Between a hard plastic forearm shell and the wearer's skin, this liner spreads a force of about 60 N (3 N m at the wrist over some 50 mm) and must stand sweat. Measured from the wrist axis, the shell runs from x −16 to −83.5 with rims rounded 1.2 mm; its inside is flat at z 19 for 4.4 mm to each side at the front, widening 3° per side to the rear, then bends down with a 17 mm radius into legs that flare 12°. Strap slots pierce the legs below z −0.5 and must stay open, the forearm is about 40 mm wide, and 20 liners are needed a year.

Self-adhesive foam, 2 mm thick, is enough to cover the print marks and soften the shell. More would crowd a 40 mm forearm at the narrow front end, where about 40 mm stays free between the foam's two sides.

The blank is cut flat from sheet: a crown strip that widens to the rear, and a wing on each side that bends down round the shoulder. It needs no forming, because the shell curves in one direction only at any place.

The liner starts at x −18.5 and is 59.5 mm long, so it stays off both rounded rims, where an edge of foam would peel. Each wing runs 4 mm down the straight leg and ends a little over 1 mm above z 0. That keeps it clear of the strap slots, so the tapes can't catch it.

The part in build123d (millimetres):

```python
"""Gauntlet liner. Sticks in the gauntlet, down to the strap slots."""

import math
from build123d import *

GAUNTLET_FRONT, GAUNTLET_REAR, GAUNTLET_TOP = -16, -83.5, 22
GAUNTLET_WALL = 3                    # in the crown
FLAT_HALF, SHOULDER_R, FLARE, TAPER = 4.4, 20, 12, 3   # flat top at the front, bend, flare of the sides, widening to the rear
LINER_T = 2
ARM_LINER_X, ARM_LINER_L, ARM_LINER_LEG = -18.5, 59.5, 4


def sin(degrees):
    return math.sin(math.radians(degrees))


def cos(degrees):
    return math.cos(math.radians(degrees))


def tan(degrees):
    return math.tan(math.radians(degrees))


def side_plane(x):
    """Square to the gauntlet's tapering thumb-side wall, with its origin under the start of the bend at x."""
    return Plane((x, FLAT_HALF + (GAUNTLET_FRONT - x) * tan(TAPER), GAUNTLET_TOP - SHOULDER_R), x_dir=(sin(TAPER), cos(TAPER), 0), z_dir=(cos(TAPER), -sin(TAPER), 0))


def half_shell(outer, inner, leg):
    """The thumb-side half of a U between two radii: flat top, round shoulder and a flared leg."""
    slope, down = Vector(cos(FLARE), sin(FLARE)), Vector(sin(FLARE), -cos(FLARE)) * leg
    with BuildPart() as part:
        with BuildSketch(side_plane(0)):
            with BuildLine():
                RadiusArc((0, outer), slope * outer, outer)
                Polyline(slope * outer, slope * outer + down, slope * inner + down, slope * inner)
                RadiusArc(slope * inner, (0, inner), -inner)
                Polyline((0, inner), (-15, inner), (-15, outer), (0, outer))
            make_face()
        extrude(amount=GAUNTLET_REAR - 10)
        split(bisect_by=Plane.XZ, keep=Keep.BOTTOM)
    return part.part


inner = SHOULDER_R - GAUNTLET_WALL
with BuildPart() as part:
    add(half_shell(inner, inner - LINER_T, ARM_LINER_LEG))
    split(bisect_by=side_plane(ARM_LINER_X), keep=Keep.BOTTOM)
    split(bisect_by=side_plane(ARM_LINER_X - ARM_LINER_L), keep=Keep.TOP)
    mirror(about=Plane.XZ)

result = part.part
```
